Holds a plug-in battery behind a powered ankle's housing. Datum: ankle axis, x forward, h up, s sideways from the middle.
- Housing: 58 wide. Its back is an arc through (−48, 120), (−60, 72) and (−42, −1), with a round of radius 54 about (0, 12). M3 threads at s ±11: in the top at (−40, 120), in the back at (−53.7, 18).
- Pack: 250 g, 21.4 × 52.4 mm, foot centred at (−71.8, 47). It slides in from above along a line leaning back 3°. Its rear face has a groove 10.8 wide and 2.7 deep, and a dimple 42 above the foot.
- Plug board: 20 × 48, 7 mm below the pack's foot, two 2.2 mm tapping screws 40 mm apart, 6.5 mm behind its middle; fuse and leads hang below it.
- Leads leave on the right.
- The wearer changes packs unseen; wrong insertion must be impossible.
- 20 a year, no moulds.

A leaning shaft, a curved saddle and a cavity under the board make an awkward shape to machine. Printing it in PA12 powder costs no tooling and needs no supports inside.

The front is cut to the housing's own curve, so the box sits on it without rocking. The shaft is 22 × 53 mm, 0.3 mm wider than the pack on each side, with 2.5 mm side walls. For use by feel, the mouth flares by 1.2 mm all round. A rib 1.6 mm proud and 10 mm wide fits the pack's groove and blocks it the wrong way round; its top is pointed, so the pack finds it.

Two screws go down through a 4 mm tab on the housing's top. Two more go in from behind through 6.4 mm access holes. A 5 mm hole in the rear wall takes a threaded insert for a screw into the pack's dimple, and an 8 mm hole lets the leads out.

The part in CadQuery (millimetres):

```python
"""Battery box, drawn lying on its side: X is x, Y is h, and Z is s, positive to the wearer's right."""

import math
import cadquery as cq


def polar(radius, angle, about=(0, 0)):
    return about[0] + radius * math.cos(math.radians(angle)), about[1] + radius * math.sin(math.radians(angle))


CLEAR = {2: 2.2, 2.5: 2.7, 3: 3.4, 4: 4.5, 5: 5.5, 6: 6.6, 8: 8.5}
TOP = 120
FRONT = 65
BACK_ARC = [(-48, TOP), (-60, 72), (-42, -1)]
UPPER_CORNERS = [5, 8, 36, 25]  # top rear, bottom rear, bottom front, top front
LOBE, LOBE_R = (0, 12), 54
BOX_TOP_SCREW = (-40, TOP)
BOX_LOW_SCREW = (-53.7, 18)
BOX_SCREW_S = 11
DOCK = cq.Plane(origin=(-71.4, 40, 0), xDir=(*polar(1, 3), 0), normal=(*polar(1, 93), 0))  # the pack's shaft leans back
BOX_OUTLINE = [(-89.4, 124), (-84.1, 24), (-79, 19), (-50, 13), (-44, 60), (-44, 129), (-59, 129), (-70, 124)]
BOX_S, SHAFT_X, SHAFT_Y, PACK_SEAT, PACK_SCREW_Z = 29, 22, 53, 7, 49
DOCK_SIZE = (20, 48)
DOCK_HOLES = [(-6.5, -20), (-6.5, 20)]
LEAD_HOLE = (-68.5, 27)
SHAFT_MOUTH_Z, SHAFT_FLARE, KEY_RIB, KEY_RIB_Z = (78, 84), 1.2, (1.6, 10), (64, 76)
BOX_TAB_H, BOX_LOW_SEAT_X = TOP + 4, -57


def upper_lobe():
    corners = [BACK_ARC[0], BACK_ARC[2], (FRONT, BACK_ARC[2][1]), (FRONT, TOP)]
    lobe = (
        cq.Workplane("XY", origin=(0, 0, -BOX_S))
        .moveTo(*BACK_ARC[0])
        .threePointArc(*BACK_ARC[1:])
        .lineTo(*corners[2])
        .lineTo(*corners[3])
        .close()
        .extrude(2 * BOX_S)
    )
    for corner, radius in zip(corners, UPPER_CORNERS):
        lobe = lobe.edges(cq.selectors.NearestToPointSelector((*corner, 0))).fillet(radius)
    return lobe


def shaft_section(z, flare=0):
    return (
        cq.Sketch()
        .rect(SHAFT_X + 2 * flare, SHAFT_Y + 2 * flare)
        .vertices()
        .fillet(1.5 + flare)
        .moved(cq.Location((0, 0, z)))
    )


def rib_section(z, share):
    return (
        cq.Sketch()
        .rect(2 * share * KEY_RIB[0], share * KEY_RIB[1])
        .moved(cq.Location((-SHAFT_X / 2, 0, z)))
    )


part = (
    cq.Workplane("XY", origin=(0, 0, -BOX_S))
    .polyline(BOX_OUTLINE)
    .close()
    .extrude(2 * BOX_S)
    .edges()
    .fillet(1.5)
)
tab = cq.Workplane("XY", origin=(BOX_TOP_SCREW[0] - 2, TOP, 0)).box(
    13, BOX_TAB_H - TOP, 2 * BOX_SCREW_S + 10, centered=(True, False, True)
)
part = part.union(tab)

# the saddle that lies on the housing's back
lower_lobe = cq.Workplane("XY", origin=(0, 0, -BOX_S)).center(*LOBE).circle(LOBE_R).extrude(2 * BOX_S)
part = part.cut(upper_lobe().union(lower_lobe))

shaft = cq.Workplane(DOCK).placeSketch(shaft_section(PACK_SEAT)).extrude(100)
part = part.cut(shaft)

# flared mouth
mouth = (
    cq.Workplane(DOCK)
    .placeSketch(
        shaft_section(SHAFT_MOUTH_Z[0]),
        shaft_section(SHAFT_MOUTH_Z[1], SHAFT_FLARE),
        shaft_section(100, SHAFT_FLARE),
    )
    .loft(ruled=True)
)
part = part.cut(mouth)

# key rib with a pointed top, so that the pack goes in one way only
key_rib = (
    cq.Workplane(DOCK)
    .placeSketch(
        rib_section(PACK_SEAT, 1),
        rib_section(KEY_RIB_Z[0], 1),
        rib_section(KEY_RIB_Z[1], 0.1),
    )
    .loft(ruled=True)
)
part = part.union(key_rib)

dock_pocket = cq.Workplane(DOCK).rect(DOCK_SIZE[0] + 1, DOCK_SIZE[1] + 1).extrude(PACK_SEAT)
dock_well = cq.Workplane(DOCK).center(2.7, 0).rect(11.5, DOCK_SIZE[1] + 1).extrude(-17)
dock_holes = cq.Workplane(DOCK).pushPoints(DOCK_HOLES).circle(1.7 / 2).extrude(-7)
pack_screw = (
    cq.Workplane(cq.Plane(origin=DOCK.toWorldCoords((-SHAFT_X / 2, 0, PACK_SCREW_Z)), normal=DOCK.xDir))
    .circle(2.5)
    .extrude(4, both=True)
)
part = part.cut(dock_pocket).cut(dock_well).cut(dock_holes).cut(pack_screw)

lead_hole = cq.Workplane("XY", origin=(*LEAD_HOLE, 20)).circle(8 / 2).extrude(BOX_S - 20)
part = part.cut(lead_hole)

screws = [(0, BOX_SCREW_S), (0, -BOX_SCREW_S)]
top_screws = (
    cq.Workplane("XZ", origin=(*BOX_TOP_SCREW, 0))
    .pushPoints(screws)
    .circle(CLEAR[3] / 2)
    .extrude(5, both=True)
)
low_seat = cq.Workplane("YZ", origin=(BOX_LOW_SEAT_X, BOX_LOW_SCREW[1], 0)).pushPoints(screws)
low_screws = low_seat.circle(CLEAR[3] / 2).extrude(6, both=True)
low_heads = (
    cq.Workplane("YZ", origin=(BOX_LOW_SEAT_X, BOX_LOW_SCREW[1], 0))
    .pushPoints(screws)
    .circle(3.2)
    .extrude(-30)
)
part = part.cut(top_screws).cut(low_screws).cut(low_heads)

result = part
```
